- Carries a radio router on the side of a steel pedestal column, 130 mm in diameter.
- Datum: the column's axis. The shelf's top is level, 490 mm above the floor.
- The router weighs 0.9 kg and stands on a foot plate of 98 x 118 mm, the longer side across. Its middle is 142 mm from the axis.
- Its four M6 screws go in from above, 70 mm apart outward and 96 mm apart across.
- People will lean on it: allow 200 N at the outer edge.
- Vibration from a driving vehicle, and some dust.
- 40 a year.

The router is light, so a leaning hand sets the strength. 200 N at the outer edge, 140 mm from the column, gives 28 N·m. A flat plate of 6 mm S235, 120 mm wide, sees about 39 MPa from that and needs no brace below.

The plate reaches from the column to 205 mm from its axis, which leaves 14 mm beyond the router's foot. Its inner edge is cut to a radius of 65.05 mm and embraces the column over some 104°. That gives about 118 mm of weld and sets the shelf's distance from the axis.

The four M6 holes are tapped through the plate. Six millimetres hold six turns, so the router is screwed down from above without nuts. The outline is laser cut and the threads are made in a jig.

CAD program (build123d, mm):

```python
"""Shelf."""

import functools
import math
from dataclasses import dataclass
from build123d import *

METRIC = {3: (0.5, 3.4, 5.5, 2.5, 6.5), 4: (0.7, 4.5, 7, 3, 8), 5: (0.8, 5.5, 8.5, 4, 9.5), 6: (1, 6.6, 10, 5, 11),
          8: (1.25, 9, 13, 6, 14), 10: (1.5, 11, 16, 8, 18), 12: (1.75, 13.5, 18, 10, 20), 20: (1.5, 22, 30, 17, 33)}
COLUMN_D = 130
SHELF_X = -205
SHELF_Y = 60
SHELF_T = 6
CUT = Mode.SUBTRACT


@dataclass(frozen=True)
class Bore:
    """A hole from the face at `at`, into its -z. thread: tapped depth; sink: a counterbore's diameter and depth."""
    at: Location
    d: float
    depth: float
    thread: float = 0
    through: bool = True
    sink: tuple = ()
    reamed: bool = False
    cone: float = 0             # a countersink's diameter
    fine: float = 0             # the pitch, if it isn't the coarse one

    pitch = property(lambda h: h.fine or METRIC[h.d][0])


def tapped(places, m, depth, through=False):
    return [Bore(at, m, depth if through else depth + 2 * METRIC[m][0], depth, through) for at in places]


def both(v):
    return (-v, v)


def chamfered(profile):
    """The corners (r, z) of a turned outline; a third number is that corner's chamfer."""
    out = []
    for k, (r, z, *c) in enumerate(profile):
        for other in (profile[k - 1], profile[(k + 1) % len(profile)]) if c else ():
            share = c[0] / math.dist((r, z), other[:2])
            out.append((r + (other[0] - r) * share, z + (other[1] - z) * share))
        out += [] if c else [(r, z)]
    return out


def turned(profile):
    with BuildPart() as body:
        with BuildSketch(Plane.YZ):
            with BuildLine():
                Polyline(chamfered(profile), close=True)
            make_face()
        revolve(axis=Axis.Z)
    return body.part


@functools.cache
def drill_shape(d, depth, thread, through, sink, cone):
    r = (d - METRIC[d][0]) / 2 if thread and not through else d / 2
    mouth = [(sink[0] / 2, 0), (sink[0] / 2, -sink[1]), (d / 2, -sink[1])] if sink else [(cone / 2 + 0.2, 0.2), (d / 2, (d - cone) / 2)] if cone else [(d / 2, 0)]
    step = [(d / 2, -thread), (r, -thread)] if r < d / 2 else []
    return turned([(0, mouth[0][1]), *mouth, *step, (r, -depth), (0, -depth - 0.6 * r * (not through))])


def drill(holes):
    add([h.at * drill_shape(h.d, h.depth, h.thread, h.through, h.sink, h.cone) for h in holes], mode=CUT)


def unit_feet(size):
    return [(x, y) for x in both(size[0] / 2 - 20) for y in both(size[1] / 2 + 11)]


ROUTER_X = -142
ROUTER = (110, 74, 122)


def shelf_flat():
    with BuildSketch() as flat:
        with Locations(((SHELF_X - 40) / 2, 0)):
            RectangleRounded(-SHELF_X - 40, 2 * SHELF_Y, 5)
        Circle(COLUMN_D / 2 + 0.05, mode=CUT)
    return flat.sketch


def shelf_holes():
    return tapped([Pos(ROUTER_X + x, y, SHELF_T) for x, y in unit_feet(ROUTER)], 6, SHELF_T, True)


flat = shelf_flat()
thickness = SHELF_T
holes = shelf_holes()

with BuildPart() as piece:
    extrude(flat, thickness, dir=(0, 0, 1))
    if holes:
        drill(holes)

result = piece.part
```
